A floor-standing strap dispenser needs an upright to carry its reel and pulleys, twenty a year, in a dusty hall. It stands on a steel base whose top is 100 mm above the floor. The reel's spindle sits in a sleeve of 38.1 mm outside diameter that crosses the post at 720 mm. On the reel-side face a mast, 50 x 12.7 mm, crosses the post's centre line at 990 mm, 55 mm from its round lower end, and climbs at 50 degrees toward the machine. Two 19 mm arm stops on the same face reach 45 mm from that line. On the machine side, 13.5 mm behind the reel-side face, a switch takes M5 screws at 635 and 655 mm. A 4.76 mm cap plate is welded on to close the post's top. The full reel weighs 31 kg, 155 mm out; a jammed strap pulls the mast down with 950 N, 195 mm out and 380 mm toward the machine.

The post is loaded in two directions and needs flat faces for welding, so I use box tube: S235, 76.2 x 152.4 x 4.76 mm, sawn to 985 mm. The wide side faces the reel and gives mast and stops their room.

The jammed strap sets the load. Toward the machine it bends the post with 950 N x 0.38 m = 361 N m, on a modulus of 78,000 mm³. Sideways, 233 mm from the post's middle, it gives 221 N m, and the full reel's 304 N at 193 mm adds 59: 280 N m on 53,000 mm³. Together that is about 10 MPa, and roughly 12 beside the spindle's hole, where S235 yields at 235.

The top is at 1,085 mm. The mast's centre line leaves the post's edge at 990 + 76.2 x tan 50° = 1,081 mm, so the post backs the mast's centre line right out to its edge.

A 38.5 mm hole through both walls lets the sleeve in with 0.4 mm of play before it is welded. The switch's two M5 threads are tapped straight into the wall, on the flat beside the tube's rounded corner.

The model, in CadQuery:

```python
"""Dispenser post. z = 0 is its foot, 100 mm above the floor; the reel is toward +X and the machine toward -Y."""

import cadquery as cq

WALL = 4.76
BIG_TUBE = (76.2, 152.4, WALL)
PROXIMITY_SCREWS = [(-10, -26), (10, -26)]
PROXIMITY_GAP = 2.5
REEL_Z = 720
POST_TOP = 1085
BASE_HIGH = 100
SLEEVE_TUBE = (38.1, WALL)
DANCER_FROM = 15
DANCER_SWITCH_Z = REEL_Z - 75  # the switch's middle, from the floor


def box_tube(w, h, wall, length):
    outer = cq.Workplane("XY").rect(w, h).extrude(length).edges("|Z").fillet(2 * wall)
    inner = cq.Workplane("XY").rect(w - 2 * wall, h - 2 * wall).extrude(length).edges("|Z").fillet(wall)
    return outer.cut(inner)


face = BIG_TUBE[0] / 2
post = box_tube(*BIG_TUBE, POST_TOP - BASE_HIGH)

sleeve_hole = (
    cq.Workplane("YZ", origin=(0, 0, REEL_Z - BASE_HIGH))
    .circle((SLEEVE_TUBE[0] + 0.4) / 2)
    .extrude(BIG_TUBE[0], both=True)
)
screw_holes = (
    cq.Workplane("XZ", origin=(face + DANCER_FROM - PROXIMITY_GAP, -BIG_TUBE[1] / 2, DANCER_SWITCH_Z - BASE_HIGH))
    .pushPoints([(x, z) for z, x in PROXIMITY_SCREWS])
    .circle(5 / 2)
    .extrude(-WALL)
)

result = post.cut(sleeve_hole).cut(screw_holes)
```
